- Carries a servo's gear shafts above its motor and sensor; 20,000 a year, greased.
- Datum: centre of the case's top face, x lengthwise, heights upward, mm.
- Case: 38.44 x 18.1, corners cut 5.6. Bay below: 16.1 wide, x -18.1 to -0.5, corners cut 4.7. Holes 2 x 3 deep at x 1.4, y ±7.1.
- Top cover fits round the rim with 0.05 a side and clamps it at 1.2. Above that its room reaches 8.45 to each side of the centre line, and is round about x -10.8 at that end.
- x -10.8: bearing 5 x 9 x 2.5, underside at 3.6, 130 N sideways; gear of radius 8.2 above 3.6. Potentiometer face at -1.0, pilot 4.5 x 0.5, 2.5 shaft rising through, 1.6 screws at y ±6.2.
- x 0: bush 3 x 1.1, flange on 1.2; wheel of radius 7.05 from 1.5.
- x 8.25: motor boss 4 x 0.8; pinion 3.54 across, up to 2.6.
- x 9: 1.5 pin from 3.7 up; its gear stands at 5.8, hollow, 7 across, below.

The bearing load decides the shape. With 130 N acting 1.25 mm above the foot of the bearing seat, the 5.03 mm stud sees 163 N mm, or about 15 MPa round its shaft hole. Strength is ample; stiffness is the concern. So the plate thickens by 1 mm into the bay under the stud, and seven ribs, 1.6 mm wide and 2.1 mm high, run outward from it. None points at the wheel on x 0.

PA6-GF30, injection moulded, forms stud, ribs and shaft seats in one piece.

The pin at x 9 stands almost over the motor pinion. A 6.6 mm tower bridges it, with a 4 mm blind room below that also centres the motor's boss. The tower takes 2.1 mm of pin, and its side is cut back so the neighbouring wheel can drop past.

Two 2.06 mm pegs and crush ribs on the plinth hold the deck tight in the case. More ribs round the rim centre the cover.

The model, in CadQuery:

```python
"""Gear deck. Its origin is the centre of the case's top face; the constants named _Z count from the servo's base, 13 lower."""

import math
import cadquery as cq


class Gear:
    def __init__(self, module, teeth, shift, backlash):
        self.module = module
        self.teeth = teeth
        self.shift = shift
        self.backlash = backlash  # backlash comes off each tooth


DRAFT = 0.6
LEAD_IN = 0.3
FIT = 0.05  # a side, between nesting case parts
OUTPUT_X = -10.8
PINION_LASH, WHEEL_LASH, PLATING = 0.015, 0.035, 0.005  # 0.05 a mesh once the wheels are plated
FINE_SHIFT = -0.5  # the three fine wheels are cut further in than their pinions stand out, which leaves room for the moulded centres
MOTOR_PINION, FIRST_WHEEL = Gear(0.3, 9, 0.4, PINION_LASH), Gear(0.3, 46, FINE_SHIFT, WHEEL_LASH + 2 * PLATING)
SECOND_PINION, THIRD_WHEEL = Gear(0.3, 12, 0.4, PINION_LASH), Gear(0.3, 48, FINE_SHIFT, WHEEL_LASH)
THIRD_PINION, OUTPUT_WHEEL = Gear(0.4, 14, 0.5, PINION_LASH), Gear(0.4, 40, -0.5, WHEEL_LASH + 2 * PLATING)
SHAFT_PRESS = 0.015
NYLON_PRESS = 0.03
GAP = 0.2  # between parts that pass each other


def pitch_r(gear):
    return gear.module * gear.teeth / 2


def tip_r(gear):
    return pitch_r(gear) + gear.module * (1 + gear.shift)


CENTRE_X = OUTPUT_X + pitch_r(OUTPUT_WHEEL) + pitch_r(THIRD_PINION)
SECOND_X = CENTRE_X + pitch_r(THIRD_WHEEL) + pitch_r(SECOND_PINION)
MOTOR_X = CENTRE_X + pitch_r(FIRST_WHEEL) + pitch_r(MOTOR_PINION)
CASE_TOP_Z = 13.0
SPIGOT, SPIGOT_R = (38.44, 18.1, 5.6), 1  # enters the top cover
BAY = (36.2, 16.1, 4.7)  # room for the potentiometer and the board's parts
MILL_R = 2.1
PEG_X = 1.4
PEG_Y = 7.1
PEG_D = 2
PEG_L = 1.8
PEG_PRESS = 0.06
CRUSH = 0.08
DECK_T = 1.2
DECK_Z = CASE_TOP_Z + DECK_T
TOWER_R, TOWER_Z, PINION_ROOM_Z = 3.3, 18.8, 15.9  # carries the second pin over the motor pinion
COLLAR_D, POT_HOLE_D = 5.8, 2.8
POT_Z, PLINTH_END_X = 12.0, -2.5  # under the stud the deck thickens to a plinth, which is pressed into the bay and carries the potentiometer
BRACE_W, BRACE_Z, BRACE_REACH, BRACE_TURNS = 1.6, 16.3, 8.1, (55, 90, 135, 180, 225, 270, 305)  # ribs from the stud to the clamped rim
POT_BOSS_D, POT_PILOT_D = 3.4, 1.3
CRUSH_RIB_R, PLINTH_RIB_XS = 1, (-12, -9.5)  # crush ribs round the deck and its plinth
GATE_ROOM = 0.6  # the deck ends this much short at its gate, so the vestige stays off the top cover
OUTPUT_WHEEL_Z = (16.6, 20.1)
GEAR_EDGE = 0.1
PIN_D = 1.5
SECOND_PIN_Z = 16.7
BUSH_D = 3
LOWER_BEARING = (5, 9, 2.5)
MOTOR_BOSS = (4, 0.8)
POT_SCREW_Y = 6.2
POT_PILOT = (4.5, 0.5)
PEG_PLACES = [(PEG_X, side * PEG_Y) for side in (-1, 1)]
POT_SCREW_PLACES = [(OUTPUT_X, side * POT_SCREW_Y) for side in (-1, 1)]


def at(z, x=0):
    """Workplane by height above the base, with its origin at x."""
    return cq.Workplane("XY", origin=(x, 0, z - CASE_TOP_Z))


def lean(height):
    """How far a drafted wall moves in over a height."""
    return height * math.tan(math.radians(DRAFT))


def octagon_corners(size, end_x=None):
    """A rectangle with its corners cut away for the case screws; end_x ends it square at that x."""
    x, y, cut = size[0] / 2, size[1] / 2, size[2]
    far = [(x - cut, -y), (x, cut - y), (x, y - cut), (x - cut, y)] if end_x is None else [(end_x, -y), (end_x, y)]
    return [*far, (cut - x, y), (-x, y - cut), (-x, cut - y), (cut - x, -y)]


def octagon(size, radius, end_x=None, grow=0):
    """Offset in and out again, which rounds the corners."""
    outline = cq.Workplane("XY").polyline(octagon_corners(size, end_x)).close()
    return outline.offset2D(-radius).offset2D(radius + grow)


def crush_ribs(centres, height):
    """Stand on z = 0, or hang from it if height is negative, and have a lead-in at their free end."""
    ribs = cq.Workplane("XY").pushPoints(centres).circle(CRUSH_RIB_R).extrude(height)
    return ribs.faces(">Z" if height > 0 else "<Z").edges().chamfer(LEAD_IN)


def pinion_room():  # centres the motor by its boss
    height = PINION_ROOM_Z - CASE_TOP_Z
    return at(CASE_TOP_Z, MOTOR_X).circle(MOTOR_BOSS[0] / 2 + lean(height)).extrude(height, taper=DRAFT)


plinth_h, proud = CASE_TOP_Z - POT_Z, FIT + CRUSH / 2

# Plate, with the crush ribs that centre the top cover on it
inset = CRUSH_RIB_R - proud
diagonal = inset * math.sqrt(0.5)
rim_places = []
for sy in (-1, 1):
    for sx in (-1, 1):
        rim_places.append((sx * ((SPIGOT[0] - SPIGOT[2]) / 2 - diagonal), sy * ((SPIGOT[1] - SPIGOT[2]) / 2 - diagonal)))
    rim_places += [(x, sy * (SPIGOT[1] / 2 - inset)) for x in (OUTPUT_X, SECOND_X)]
deck = octagon(SPIGOT, SPIGOT_R).extrude(DECK_T, taper=DRAFT).union(crush_ribs(rim_places, DECK_T))

# Flat for the gate, at the motor end
deck = deck.cut(at(CASE_TOP_Z, SPIGOT[0] / 2).rect(2 * GATE_ROOM, SPIGOT[1]).extrude(DECK_T, taper=-DRAFT))

# Plinth with its crush ribs, and two pegs: all are tight in the middle case
plinth = octagon(BAY, MILL_R, PLINTH_END_X, -2 * FIT).extrude(-plinth_h, taper=DRAFT).faces("<Z").edges().chamfer(LEAD_IN)
plinth_places = [(x, sy * ((BAY[1] + CRUSH) / 2 - CRUSH_RIB_R)) for x in PLINTH_RIB_XS for sy in (-1, 1)]
pegs = (
    cq.Workplane("XY")
    .pushPoints(PEG_PLACES)
    .circle((PEG_D + PEG_PRESS) / 2)
    .extrude(-PEG_L)
    .faces("<Z")
    .edges()
    .chamfer(LEAD_IN)
)
deck = deck.union(plinth).union(crush_ribs(plinth_places, -plinth_h)).union(pegs)

# Tower in which the second pin is pressed, cut back to let the first wheel drop past it
tower = (
    cq.Sketch()
    .push([(SECOND_X, 0)])
    .circle(TOWER_R)
    .push([(CENTRE_X, 0)])
    .circle(tip_r(FIRST_WHEEL) + GAP, mode="s")
    .clean()
)
deck = deck.union(at(DECK_Z).placeSketch(tower).extrude(TOWER_Z - DECK_Z, taper=DRAFT))
deck = deck.copyWorkplane(at(TOWER_Z, SECOND_X)).cskHole(PIN_D - SHAFT_PRESS, PIN_D + 2 * GAP, 60, TOWER_Z - SECOND_PIN_Z)
deck = deck.cut(pinion_room())

# Braces of the stud, two of them through the bosses for the potentiometer's screws
# Their feet are joined first, so that the draft follows one common outline
brace_l = BRACE_REACH - BRACE_W / 2
feet = at(DECK_Z).pushPoints(POT_SCREW_PLACES).circle(POT_BOSS_D / 2).extrude(-DECK_T)
for turn in BRACE_TURNS:
    foot = at(DECK_Z, brace_l / 2).slot2D(brace_l + BRACE_W, BRACE_W).extrude(-DECK_T)
    feet = feet.union(foot.rotate((0, 0, 0), (0, 0, 1), turn).translate((OUTPUT_X, 0, 0)))
braces = feet.faces(">Z").wires().toPending().extrude(BRACE_Z - DECK_Z, combine=False, taper=DRAFT)
deck = deck.union(braces)

# Stud on which the lower bearing is pressed, and through which the potentiometer's shaft rises
seat_z, seat_r = OUTPUT_WHEEL_Z[0] - CASE_TOP_Z, (LOWER_BEARING[0] + NYLON_PRESS) / 2
top = seat_z + LOWER_BEARING[2] - GEAR_EDGE
stud = (
    cq.Workplane("XZ", origin=(OUTPUT_X, 0, 0))
    .polyline([(0, DECK_T), (COLLAR_D / 2 + FIT, DECK_T), (COLLAR_D / 2, seat_z), (seat_r, seat_z), (seat_r, top - LEAD_IN),
               (seat_r - GAP, top), (0, top)])
    .close()
    .revolve(360, (0, 0, 0), (0, 1, 0))
)
shaft_hole = at(POT_Z, OUTPUT_X).circle(POT_HOLE_D / 2 + lean(top + plinth_h)).extrude(top + plinth_h, taper=DRAFT)
deck = deck.union(stud).cut(shaft_hole)
underside = cq.Workplane(cq.Plane(origin=(OUTPUT_X, 0, POT_Z - CASE_TOP_Z), xDir=(1, 0, 0), normal=(0, 0, -1)))
deck = deck.copyWorkplane(underside).cskHole(POT_PILOT[0] + FIT, POT_PILOT[0] + 2 * GAP, 60, POT_PILOT[1] + GEAR_EDGE)

# Pilot holes of the potentiometer's screws, and the seat of the centre bush
deck = deck.copyWorkplane(at(BRACE_Z)).pushPoints(POT_SCREW_PLACES).hole(POT_PILOT_D)
deck = deck.copyWorkplane(at(DECK_Z, CENTRE_X)).cskHole(BUSH_D, BUSH_D + 2 * GAP, 60)

result = deck
```
